Beside the bed of a laser cutter a cable chain runs on a sheet-metal ledge, and this part closes the step between the ledge and the top of the bed. The datum is the bed's vertical outer face, and heights are from the floor. The ledge's top is at 563 mm and its inner edge 1 mm outside the face. The chain's near side is 20 mm outside it. On the bed, a tube with its top at 700 mm lies from 8 to 38 mm inside the face, tapped M4 at 23 mm, in five places at 510 mm pitch. Over it hang the pleated bellows of the bed's guide, out to 2 mm inside the face and down to 709 mm. The gantry's pinion runs past level with the tube's top, its teeth 42 mm inside the face. The run is 2300 mm long between a corner post and a cabinet, with the screws 117.5 mm from its front end onwards. Dust, spatter and leaning operators are normal. 300 a year.

A long, thin wall with one fixing line at the top suggests an angle: 2 mm DC01, laser-cut and folded once. It stands 139 mm high on the ledge's inner edge and is welded there, so ledge and wall come off the machine as one piece and are powder coated together.

The wall takes up the space from 1 to 3 mm outside the bed, which leaves the chain 17 mm to sway. The top flange is 42 mm deep. It covers the whole tube, stops 3 mm short of the pinion and takes the five M4 screws from above. The bellows hide these screws from a key, so the part is screwed down before bellows and chain go on, and both must be moved aside before it comes off again. An operator's weight goes through the flange into the tube and not into the wall.

The bend has an outer radius of 6 mm, so the edge that people lean over isn't sharp. The length is 2299 mm, half a millimetre short at each end, for fitting.

CAD program (OpenSCAD, mm):

```openscad
// Side wall. x runs outward from the bed's centre line, with the bed's outer face at 1030; y runs from the machine's front to the rear, with the run from 75 to 2375; z is the height from the floor.

$fn = 96;

SHEET = 2;
LENGTH = 4700;
LEDGE = 563;
DECK = 702;
CORNER = 75;
WALL_X = 1033;
HEM = 42;
CABINET_Y = 2375;
LONG_BEND = 6;
BED_MID = LENGTH / 2;
EDGE_X = 1007;
SIDE_SPAN = BED_MID - CORNER;
SIDE_SCREWS = [for (k = [-2:2]) k * 510];
SIDE_Y = [for (y = SIDE_SCREWS) BED_MID - SIDE_SPAN / 2 + y];
SCREW_HOLE = 4.5;  // clearance for M4
SIDE_RUN = [CORNER + 0.5, CABINET_Y - 0.5];
eps = 0.1;

// Points of a quarter bend, from angle a to angle b.
function bend(r, a, b) =
    let (steps = $fn / 4)
    [for (i = [0:steps])
        let (angle = a + (b - a) * i / steps)
        [WALL_X - LONG_BEND + r * cos(angle), DECK - LONG_BEND + r * sin(angle)]];

// Bent sheet, as (x, z).
module profile() {
    polygon(concat(
        [[WALL_X, LEDGE]],
        bend(LONG_BEND, 0, 90),
        [[WALL_X - HEM, DECK], [WALL_X - HEM, DECK - SHEET]],
        bend(LONG_BEND - SHEET, 90, 0),
        [[WALL_X - SHEET, LEDGE]]
    ));
}

module side_wall() {
    difference() {
        translate([0, SIDE_RUN[1], 0])
            rotate([90, 0, 0])
                linear_extrude(height = SIDE_RUN[1] - SIDE_RUN[0])
                    profile();

        // Clearance holes
        for (y = SIDE_Y)
            translate([EDGE_X, y, DECK - SHEET - eps])
                cylinder(d = SCREW_HOLE, h = SHEET + 2 * eps);
    }
}

side_wall();
```
